- Function: the core of a feeding arm's elbow. It carries the joint's bearings, gear train and one circuit board, and the forearm shell is fixed to it.
- Datum: the joint axis, with "ahead" toward the wrist.
- Two bearing caps with 17.98 mm spigots, on the axis; they seat 26 mm either side of the middle. Their bearings must line up.
- Each cap has a 3 mm stop pin, 11.25 mm from the axis and 100° below the forearm's line. The pins need a second support; together they take 2.6 N·m.
- Inside turns a gear 26.7 mm across.
- The gear train's frame seats 22 mm ahead, with two tongues 30.92 mm over their outer faces that must locate closely.
- Forearm shell: bore radius 32.8 mm. A rear cap closes the back.
- Two side covers, left and right, close the shell's side openings. Each seats on the housing's front face with two M2 screws, 21.5 mm to the side of the middle, 20.2 mm above and below the axis.
- Circuit board, 44 × 28 mm, holes at 38 × 22 mm, upright behind the axis.
- Cables with six-pin plugs pass from back to front, above and below.
- 20 a year.

Bearings in line and a closely located gear train call for one stiff piece, so the housing is milled from a block of 6061-T6. Both 18 mm cap seats are reamed in one pass.

Outside it is a round of 32.6 mm radius, which slides into the shell with 0.2 mm to spare, flattened to 52 mm across the cheeks. A 46 × 31 mm pocket runs right through. It clears the gear and locates the frame's tongues with 0.04 mm beside each. Its corners have a 4.5 mm radius for the cutter.

That leaves 3 mm cheeks, slotted to support the stop pins: 2.6 N·m at 11.25 mm is 230 N if one takes it all.

Above and below the pocket the metal is about 17 mm thick at the middle. It holds the M3 threads for the frame and a curved cable slot, 6 mm wide, on each side. Four bosses, 3 mm high, hold the board off the back face. Radial holes in the rim take the screws of shell and rear cap.

The model, in CadQuery:

```python
"""Elbow housing."""

import math
import cadquery as cq


def facing(at, way):
    """The place of a hole or screw: its mouth, and the way that the mouth looks."""
    return cq.Location(cq.Plane(origin=at, normal=way))


def on_circle(d, angles=(45, 135, 225, 315)):
    return [(d / 2 * math.cos(math.radians(a)), d / 2 * math.sin(math.radians(a))) for a in angles]


def radial(y, r, angles):
    """Places on a surface of radius r about Y, at angles from +X toward +Z."""
    return [facing((x, y, z), (x, 0, z)) for x, z in on_circle(2 * r, angles)]


Y = (0, 1, 0)
ELBOW_RANGE = (40, 160)
EDGE = 0.3
PITCH = {1.6: 0.35, 2: 0.4, 3: 0.5, 4: 0.7, 5: 0.8}
SLAVE_HOLES = [(x, y) for x in (-19, 19) for y in (-11, 11)]
JOINT_HALF, JOINT_FACE = 26, 22
POCKET, POCKET_CORNER = (46, 31), 4.5
CAP_SEAT = 18
CAP_CIRCLE = 22.5
BEARING_CAP_HOLES = on_circle(CAP_CIRCLE)
JOINT_PIN = (3, 10)
JOINT_PIN_SLOT = (-0.1, 0.9)  # along the radius, in the housing's cheek: cap and cheek bear the pin over 6 mm, at about 83 MPa if it takes the elbow's 230 N alone
CABLE_SLOT_W, CABLE_SLOT_ARC = 6, 34  # a six-pin plug passes
FRAME_AT = [(x, z) for x in (0, 14) for z in (-18.7, 18.7)]
ELBOW_R, ELBOW_BACK, ELBOW_SLOT_R, ELBOW_BOSS = 32.6, -15, 26, (5, 3)
ELBOW_BOARD = cq.Plane(origin=(0, ELBOW_BACK - ELBOW_BOSS[1], 0), xDir=(0, 0, 1), normal=(0, -1, 0))
ROOT_SCREW_Y = -4
PAIRS = (75, 105, 255, 285)
CAP_SCREW_Y = 10
CAP_SCREW_ANGLES = (242, 298)
SCALLOP_SCREWS_AT = [(x, z) for x in (-21.5, 21.5) for z in (-20.2, 20.2)]


def lathe(corners):
    return cq.Workplane("XZ").polyline(corners).close().revolve(360, (0, 0, 0), (0, 1, 0)).val()


def hole(d, depth):
    """A drilled hole that goes down from its mouth."""
    return lathe([(0, 0), (0, -depth), (d / 2, -depth), (d / 2, 0)])


def tapped(d, depth):
    """A blind thread, drilled two pitches deeper."""
    core, drilled = (d - PITCH[d]) / 2, depth + 2 * PITCH[d]
    return lathe([(0, 0), (0, -drilled - 0.36 * core), (core, -drilled), (core, -depth), (d / 2, -depth), (d / 2, 0)])


def joint_mouth():
    return cq.Workplane("XZ", origin=(0, JOINT_FACE, 0))


def cable_slot(r, angle, length):
    """A slot along an arc of radius r about Y, with round ends."""
    w, half = CABLE_SLOT_W / 2, CABLE_SLOT_ARC / 2

    def at(radius, turn, along=0.0):
        a = math.radians(angle + turn)
        return (radius * math.cos(a) - along * math.sin(a), radius * math.sin(a) + along * math.cos(a))

    return (
        joint_mouth()
        .moveTo(*at(r + w, -half))
        .threePointArc(at(r + w, 0), at(r + w, half))
        .threePointArc(at(r, half, w), at(r - w, half))
        .threePointArc(at(r - w, 0), at(r - w, -half))
        .threePointArc(at(r, -half, -w), at(r + w, -half))
        .close()
        .extrude(length)
    )


FRAME_TAPS, FRAME_TAP = [facing((x, JOINT_FACE, z), Y) for x, z in FRAME_AT], 5.5
ELBOW_RIM_TAPS, ELBOW_RIM_TAP = radial(-ROOT_SCREW_Y, ELBOW_R, PAIRS), 6
ELBOW_CAP_TAPS, ELBOW_CAP_TAP = radial(-CAP_SCREW_Y, ELBOW_R, CAP_SCREW_ANGLES), 4.7
ELBOW_BOARD_TAPS, ELBOW_BOARD_TAP = [cq.Location(ELBOW_BOARD) * cq.Location((x, y, 0)) for x, y in SLAVE_HOLES], 4.2
SCALLOP_TAPS, SCALLOP_TAP = [facing((x, JOINT_FACE, z), Y) for x, z in SCALLOP_SCREWS_AT], 5

length = JOINT_FACE - ELBOW_BACK
pocket = joint_mouth().rect(*POCKET).extrude(length).edges("|Y").fillet(POCKET_CORNER)
housing = (
    joint_mouth()
    .circle(ELBOW_R)
    .extrude(length)
    .intersect(cq.Workplane("XY").box(2 * JOINT_HALF, 4 * ELBOW_R, 4 * ELBOW_R))
    .cut(pocket)
)

# the pocket's rim
housing = (
    housing.faces(">Y")
    .edges(cq.selectors.BoxSelector((-24, JOINT_FACE - 1, -16), (24, JOINT_FACE + 1, 16)))
    .chamfer(EDGE)
)

for angle in (90, 270):
    housing = housing.cut(cable_slot(ELBOW_SLOT_R, angle, length))

bosses = cq.Workplane(ELBOW_BOARD).pushPoints(SLAVE_HOLES).circle(ELBOW_BOSS[0] / 2).extrude(-ELBOW_BOSS[1])
housing = housing.union(bosses)

# the bearing caps' seats, with a lead-in at both mouths
seat = (
    cq.Workplane("XY")
    .polyline([
        (-JOINT_HALF, 0),
        (-JOINT_HALF, CAP_SEAT / 2 + EDGE),
        (EDGE - JOINT_HALF, CAP_SEAT / 2),
        (JOINT_HALF - EDGE, CAP_SEAT / 2),
        (JOINT_HALF, CAP_SEAT / 2 + EDGE),
        (JOINT_HALF, 0),
    ])
    .close()
    .revolve(360, (0, 0, 0), (1, 0, 0))
)
housing = housing.cut(seat)

# the caps' screw holes and stop pin slots, through both cheeks
caps = cq.Workplane("YZ").transformed(rotate=(0, 0, -sum(ELBOW_RANGE) / 2))
cap_holes = caps.pushPoints(BEARING_CAP_HOLES).circle(1).extrude(JOINT_HALF, both=True)
pin_slots = (
    caps.center(CAP_CIRCLE / 2 + sum(JOINT_PIN_SLOT) / 2, 0)
    .slot2D(JOINT_PIN_SLOT[1] - JOINT_PIN_SLOT[0] + JOINT_PIN[0], JOINT_PIN[0])
    .extrude(JOINT_HALF, both=True)
)
housing = housing.cut(cap_holes).cut(pin_slots)

for cutter, places in (
    (tapped(3, FRAME_TAP), FRAME_TAPS),
    (tapped(2, ELBOW_BOARD_TAP), ELBOW_BOARD_TAPS),
    (tapped(2, SCALLOP_TAP), SCALLOP_TAPS),
    (hole(2, ELBOW_RIM_TAP), ELBOW_RIM_TAPS),
    (tapped(2, ELBOW_CAP_TAP), ELBOW_CAP_TAPS),
):
    for place in places:
        housing = housing.cut(cq.Workplane(obj=cutter.moved(place)))

result = housing
```
